- Links a lead screw's nut to two cam plates and pushes both 20 mm forward and back.
- Datum: the screw's axis.
- Nut: boss 10.2 across, flange 22 across, two M3 screws 8 either side of the axis, entering from the flange's side.
- Cam plates: 3.8 thick, inner faces 121.2 apart, each with a window 4.25 along the travel and 8.5 high, level with the axis. The part must float a little in them, so that it lines up with the screw.
- Two slotted sensors, gap 4.6, hang above x = -36 with their slots open from 13 to 20.5 over the axis. They report both ends of the travel.
- Load: 28 N thrust plus friction, about double in a fault, shared by the two plates.
- Indoors, near condensate; 1,500 a year.

Pushed at the middle and held at both ends, this part bends, and any bending lets the cams lag. A flat steel plate, 4 thick, is stiff enough: 28 N over a 125 span bends the 14 high strip by 0.07 mm, at about 23 MPa. It is laser-cut from S355 with no folds, then zinc-plated.

The ends step down to tenons 8 high, which enter the windows with 0.25 play along the travel and 0.5 in height. The shoulders behind them are 120.7 apart, 0.5 less than the plates' inner faces, so the yoke can find the screw's axis.

Round the nut the plate widens to a 25 mm disc, which makes up for the 10.6 hole and backs the whole flange. The nut's M3 threads are tapped straight into the 4 mm, eight turns, so no loose nuts are needed. A finger 3 wide rises 19 above the axis into the sensors' slots.

The part in CadQuery (millimetres):

```python
"""Yoke."""

import cadquery as cq

M3 = 3
CAM_T = 3.8
CAM_X = 62.5
PLAY = 0.25
YOKE_T = 4
YOKE_H = 14
TENON = 8
FINGER_X = -36
NUT_HOLES = 16

profile = (
    cq.Sketch()
    .rect(2 * CAM_X - CAM_T - 2 * PLAY, YOKE_H)
    .rect(2 * CAM_X + CAM_T - 1, TENON)
    .circle(12.5)
    .push([(FINGER_X, 19 / 2)])  # trips the fork sensors
    .rect(3, 19)
    .reset()
    .circle(5.3, mode="s")
    .push([(-NUT_HOLES / 2, 0), (NUT_HOLES / 2, 0)])
    .circle(M3 / 2, mode="s")
    .reset()
    .clean()
)

yoke = cq.Workplane("XY").placeSketch(profile).extrude(YOKE_T)

result = yoke
```
